Left half of the box that holds a compactor's battery dock and controller. Coordinates: x left from the seam as seen from the front, y rearward, z above ground.

- Right half: four 4.8 mm screws, driven from its side, at (y, z) = (−65, 428), (−55, 405), (−55, 367), (−62, 306).
- Two 14 mm steel rods cross the box at (−50, 333) and (156, 324), ending at x = 91. Rubber mounts clamp their ends; the dock and 8 kg pack rest on them.
- Dock: its bay opens 50 mm to this side, upward and rearward from y = −8, and down to z = 308 at the rear. Its rim reaches x = 58, under the box's top.
- Controller tray: side at x = 88, two M5 screws at y = −1 and 75, z = 255.5. Its fins, 136 × 92 mm about y = 37, hang out below. Round them a skirt, 148 × 104 mm, ends at z = 250.5, just above the box's floor.
- Harness socket: M20 at (100, 293), wall 2 mm.
- Service door: 28 × 84 × 2 mm, on top at x = 70, y = 42.
- Motor below: 120 mm round about (162, 190). Its cable outlet rises to z = 264 at y = 132 to 156, and ends in a 26 mm round about (144, 256). The motor slides 20 mm forward to free the belt.

Rain gets in and must leave. 2,000 a year.

The rods carry the pack, so the housing is a cover with many fixings: an injection moulding in PA6-GF30, with 3 mm walls and 1° draft from the seam.

The side wall ends at x = 91, flush with the rods. They pass through 14.2 mm holes, so the mounts clamp steel and not plastic.

Four posts reach the seam with tapered pilots, 4.1 to 3.7 mm, for the screws. They are cored from outside, because solid posts 17 mm thick would sink and warp.

The underside rises from z = 245 to 300 behind y = 95, over the motor. The opening for the fins leaves 2 to 3 mm round them, and water drains there.

A recess thins the wall to 2 mm at the socket. The door lies in a seat about 1 mm deep over a 16 × 48 mm opening, with two small screw bosses.

The part in CadQuery (millimetres):

```python
"""Left housing. Here x is the brief's y, y is its z, and −z is its x: the half is built toward +z, then mirrored."""

import math
import cadquery as cq

SIDES = (1, -1)


def tan(angle):
    return math.tan(math.radians(angle))


WALL, DRAFT = 3, 1  # mm, degrees
CASE = [(-42, 245), (95, 245), (135, 300), (225, 300), (225, 368), (-10, 368), (-52, 435), (-52, 460), (-67, 460), (-85, 421), (-85, 315)]
CASE_X, CASE_BEVEL, CASE_EDGE, BAY_X = 91, (66, 20), 3, 50  # bevel: where it starts, how deep it ends
CASE_SCREWS = [(-65, 428), (-55, 405), (-55, 367), (-62, 306)]
RODS = [(-50, 333), (156, 324)]
ROD_D = 14
PORT_AT = (100, 293)
PORT_D = 20
PORT_WALL = 2
DOOR, DOOR_AT, DOOR_SCREW, DOOR_Z = (28, 84, 2), (-70, 42), 34, 365.8
SINK_Y = 37
SINK_OPENING = (140, 96)
SINK_SCREWS = [(SINK_Y + y, 255.5) for y in (-38, 38)]
DOCK_Y = (-10, 220.5)


def box(x0, x1, y0, y1):
    return [(x0, y0), (x1, y0), (x1, y1), (x0, y1)]


def centred(length, width, x=0, y=0):
    return box(x - length / 2, x + length / 2, y - width / 2, y + width / 2)


def inset(outline, by):
    """A counter-clockwise outline with its edges moved inward, by one size or by one for each edge."""
    edges = []
    for p, q, d in zip(outline, outline[1:] + outline[:1], by if isinstance(by, list) else [by] * len(outline)):
        a, b = (p[1] - q[1]) / math.dist(p, q), (q[0] - p[0]) / math.dist(p, q)
        edges.append((a, b, a * p[0] + b * p[1] + d))
    return [((c * e - b * f) / (a * e - b * d), (a * f - c * d) / (a * e - b * d)) for (a, b, c), (d, e, f) in zip(edges[-1:] + edges, edges)]


def stack(outline, *levels):
    """A faceted body through levels (z, inset of the outline)."""
    rings = [cq.Wire.makePolygon([cq.Vector(x, y, z) for x, y in inset(outline, by)], close=True) for z, by in levels]
    return cq.Workplane(obj=cq.Solid.makeLoft(rings, True))


def drafted(outline, z0, z1, draft=DRAFT):
    """The outline at z0, narrowing toward z1."""
    return stack(outline, (z0, 0), (z1, abs(z1 - z0) * tan(draft)))


def turned(profile, ats):
    """Points (diameter, z), revolved about z, at each of the places."""
    body = cq.Workplane("XZ").polyline([(d / 2, z) for d, z in profile]).close().revolve(360, (0, 0, 0), (0, 1, 0))
    return cq.Workplane("XY").pushPoints(ats).eachpoint(body.val())


def pegs(d, z0, z1, ats, draft=0):
    """Rounds of diameter d at z0, narrowing toward z1."""
    return turned([(0, z0), (d, z0), (d - 2 * abs(z1 - z0) * tan(draft), z1), (0, z1)], ats)


def case_body(wall):
    top, edge = CASE_X - wall, CASE_EDGE - 0.6 * wall
    side = wall + (top - edge) * tan(DRAFT)
    body = stack(CASE, (0, wall), (top - edge, side), (top, [side + edge * k for k in (1, 1, 1, 1, 1, 1, 0.1, 1, 0.1, 0.1, 0.1)]))
    for p, q in (CASE[-2:], (CASE[-1], CASE[0])):  # the bevels of the front and of the chin
        out = cq.Vector(q[1] - p[1], p[0] - q[0], 0).normalized()
        bevel = cq.Plane(
            origin=cq.Vector(p[0], p[1], CASE_BEVEL[0]) - out * (CASE_BEVEL[0] * tan(DRAFT)),
            normal=out * (CASE_X - CASE_BEVEL[0]) + cq.Vector(0, 0, CASE_BEVEL[1]),
        )
        body = body.cut(cq.Workplane(bevel).workplane(offset=-wall).rect(1000, 1000).extrude(200))
    return body


def case_half(screw_post):
    """screw_post: the outside and the hollow of a post, as turned profiles."""
    inside = CASE_X - WALL
    outer = case_body(0)
    return (
        outer.cut(case_body(WALL))
        # For the battery dock and for the heat sink's fins. The housing drains under the tray's skirt; its board is potted and its battery terminals are greased.
        .cut(drafted(box(DOCK_Y[0] + 2, 240, 308, 380), 0, BAY_X))
        .cut(drafted(centred(SINK_OPENING[1] + 2, 20, SINK_Y, CASE[0][1]), 0, SINK_OPENING[0] / 2))
        .union(outer.intersect(turned(screw_post[0], CASE_SCREWS)))
        .union(pegs(ROD_D + 6, inside - 12, inside, RODS, -DRAFT))
        .cut(turned(screw_post[1], CASE_SCREWS))
        .cut(pegs(ROD_D + 0.2, inside, inside - 12, RODS, -DRAFT))
        .cut(pegs(ROD_D + 0.2, inside, CASE_X, RODS))
        .cut(pegs(5.5, inside, CASE_X, SINK_SCREWS))
        .cut(pegs(PORT_D + 0.4, inside, CASE_X, [PORT_AT]))
        .cut(pegs(32, CASE_X - PORT_WALL, inside, [PORT_AT], -20))
    )


POST_THREAD = ([(0, 0), (10, 0), (10.7, 18), (15, 20), (17.6, CASE_X), (0, CASE_X)], [(0, 0), (4.1, 0), (3.7, 20), (3.7, 22), (10.5, 24), (13, CASE_X), (0, CASE_X)])


def door_cut(top):
    """The seat of the access door, its window and its screws' holes, in the housing's directions."""
    cut = (
        drafted(centred(DOOR[0] + 0.6, DOOR[1] + 0.6, *DOOR_AT), DOOR_Z, top, -2)
        .union(drafted(centred(16, 48, *DOOR_AT), DOOR_Z, DOOR_Z - 3, 2))
        .union(pegs(2.4, DOOR_Z, DOOR_Z - 9, [(DOOR_AT[0], DOOR_AT[1] + j * DOOR_SCREW) for j in SIDES], 0.5))
    )
    return cq.Workplane(obj=cut.val().moved(cq.Location(cq.Plane.named("ZX"))))


half = case_half(POST_THREAD).mirror("XY")
for j in SIDES:
    half = half.union(drafted(centred(6.4, 10, DOOR_AT[1] + j * DOOR_SCREW, DOOR_Z - 6), WALL - CASE_X, DOOR_AT[0] + 5, 0.5))

result = half.cut(door_cut(DOOR_Z + 5))
```
